We need a piece to hang a steering encoder under an 8 mm steel plate on a vehicle drive unit. The encoder's pinion meshes with a toothed ring round the swivel axis, 82.5 mm away.

Datum: the encoder's nominal axis, at the plate's underside.
- Plate: a 22 mm hole on the datum, and two M3 threads 23 mm to either side of it, square to the line toward the swivel. The plate ends 23.5 mm outboard.
- Encoder: 38 mm body with a 40 mm lid, a centring boss 20 mm across and 5 mm high, and three M3 threads on a 30 mm circle in its face.

The encoder must shift at least 0.8 mm each way along the line toward the swivel, to set the backlash. It weighs about 0.1 kg and its shaft turns freely. Dry indoor use; 400 a year.

The piece lies flat between encoder and plate and carries almost nothing, so a laser-cut blank of 3 mm S235, zinc plated, is enough. It needs no bend.

The 20.2 mm hole centres the encoder's boss, which stands 2 mm into the plate's 22 mm hole and can move 1 mm each way there. Two slots, 5.4 x 3.4 mm, run toward the swivel and give the M3 screws slightly more than that, so the pinion can be pushed into mesh and clamped.

The three encoder screws must not stand proud of the face that meets the plate. They are countersunk 1.7 mm deep, which 3 mm of sheet holds with material to spare.

The outline is 42 x 58 mm with 12 mm corners. Its long side puts the slots outside the encoder's lid, where a key reaches the screws from below. Outboard it ends 2.5 mm short of the plate's edge.

CAD program (FreeCAD, mm):

```python
"""Encoder bracket. z = 0 is the face on the encoder; the plate's underside, the brief's datum, is at z = 3. The swivel lies toward -X."""

from math import cos, radians, sin
import FreeCAD as App
import Part
from FreeCAD import Vector

CLEAR = {3: 3.4, 4: 4.5, 5: 5.5, 6: 6.6}
SUNK_HEAD = {3: (6.72, 2), 6: (13.44, 4)}  # ISO 10642: head, key
ENCODER_BOSS_D = 20
ENCODER_PCD = 30
BRACKET_L, BRACKET_W, BRACKET_T, BRACKET_SCREW_Y, BRACKET_SLOT_L = 58, 42, 3, 23, 5.4


def polar(d, count, start=0):
    """Evenly spaced places on a circle of diameter d."""
    return [(d / 2 * cos(radians(start + 360 * k / count)), d / 2 * sin(radians(start + 360 * k / count))) for k in range(count)]


BRACKET_SCREWS = [(0, -BRACKET_SCREW_Y), (0, BRACKET_SCREW_Y)]


def countersunk(d, x, y, z):
    """For an ISO 10642 screw."""
    depth = (SUNK_HEAD[d][0] - CLEAR[d]) / 2
    head = Part.makeCone(CLEAR[d] / 2, SUNK_HEAD[d][0] / 2, depth, Vector(x, y, z - depth))
    hole = Part.makeCylinder(CLEAR[d] / 2, BRACKET_T - depth, Vector(x, y, z - BRACKET_T))
    return head.fuse(hole)


def slot(length, width, x, y):
    r = width / 2
    c = length / 2 - r
    edges = [
        Part.LineSegment(Vector(x - c, y - r, 0), Vector(x + c, y - r, 0)).toShape(),
        Part.Arc(Vector(x + c, y - r, 0), Vector(x + c + r, y, 0), Vector(x + c, y + r, 0)).toShape(),
        Part.LineSegment(Vector(x + c, y + r, 0), Vector(x - c, y + r, 0)).toShape(),
        Part.Arc(Vector(x - c, y + r, 0), Vector(x - c - r, y, 0), Vector(x - c, y - r, 0)).toShape(),
    ]
    return Part.Face(Part.Wire(edges)).extrude(Vector(0, 0, BRACKET_T))


def bracket_plate():
    """The slots set the pinion's backlash."""
    plate = Part.makeBox(BRACKET_W, BRACKET_L, BRACKET_T, Vector(-BRACKET_W / 2, -BRACKET_L / 2, 0))
    corners = [e for e in plate.Edges if e.BoundBox.ZLength > BRACKET_T / 2]
    plate = plate.makeFillet(12, corners)
    plate = plate.cut(Part.makeCylinder(ENCODER_BOSS_D / 2 + 0.1, BRACKET_T))
    for x, y in BRACKET_SCREWS:
        plate = plate.cut(slot(BRACKET_SLOT_L, CLEAR[3], x, y))
    return plate


bracket = bracket_plate()
for x, y in polar(ENCODER_PCD, 3):
    bracket = bracket.cut(countersunk(3, x, y, BRACKET_T))

result = bracket.removeSplitter()
Part.show(result)
```
